- Closes the wall side of a climbing robot's frame over its electronics.
- Datum: the middle of the frame's wall-side face; x across, z up along the body.
- Two frame beams, each 20 mm wide, run along x = ±90 with T-slots for M4 nuts.
- Behind it, from z = −200 to +85, lie a couplant tank, a battery and a contactor, which must be covered.
- A finned converter lies from z = 90 to 240 and x = ±48. It gives off about 20 W toward the cover, and that heat must get out.
- Wheel brackets stand on the beams from z = ±235 outward.
- Load: knocks and handling only.
- Condensation and dust; it comes off for service.
- 10 a year.

Nothing here needs a third dimension, so the cover is a flat blank, laser-cut from 2 mm 5052 and powder-coated black. The two beams support both long edges, and folds would add stiffness that handling doesn't ask for.

It measures 200 x 400 mm: the full width over the beams, and 35 mm short of the wheel brackets at each end. Six 4.5 mm holes at x = ±90 and z = −180, 0 and 180 take M4 screws into slot nuts, so it lifts off from one side.

Over the converter, nine upright slots of 80 x 6 mm at 14 mm pitch open about 4250 mm². They run along the body, which is upright in use, so warm air can rise along them. At 6 mm wide they keep fingers out. The top 40 mm of the converter stays uncovered and open to the air.

The model, in OpenSCAD:

```openscad
// Belly cover, drawn flat: the brief's z is Y here, and Z runs from the beams' face toward the wall.

$fn = 96;

SHEET = 2;
CLEAR_4 = 4.5;
CELL = 20;
HALF_W = 100;
RAIL_X = HALF_W - CELL / 2;
BELLY_HALF_L = 200;
BELLY_SCREWS_Z = [-180, 0, 180];

CORNER_R = 3;

SLOT_L = 80;
SLOT_W = 6;
SLOT_PITCH = 14;
SLOT_COUNT = 9;
SLOTS_Z = 140;

BELLY_SCREWS = [for (s = [-1, 1], z = BELLY_SCREWS_Z) [s * RAIL_X, z]];

// Holes in a sketch.
module circles(points, d) {
    for (p = points)
        translate(p) circle(d = d);
}

module panel(low, high) {
    offset(r = CORNER_R) offset(delta = -CORNER_R)
        translate([-HALF_W, low]) square([2 * HALF_W, high - low]);
}

module slot(length, width) {
    hull()
        for (s = [-1, 1])
            translate([0, s * (length - width) / 2]) circle(d = width);
}

linear_extrude(height = SHEET)
    difference() {
        panel(-BELLY_HALF_L, BELLY_HALF_L);
        circles(BELLY_SCREWS, CLEAR_4);
        for (i = [0 : SLOT_COUNT - 1])
            translate([(i - (SLOT_COUNT - 1) / 2) * SLOT_PITCH, SLOTS_Z])
                slot(SLOT_L, SLOT_W);
    }
```
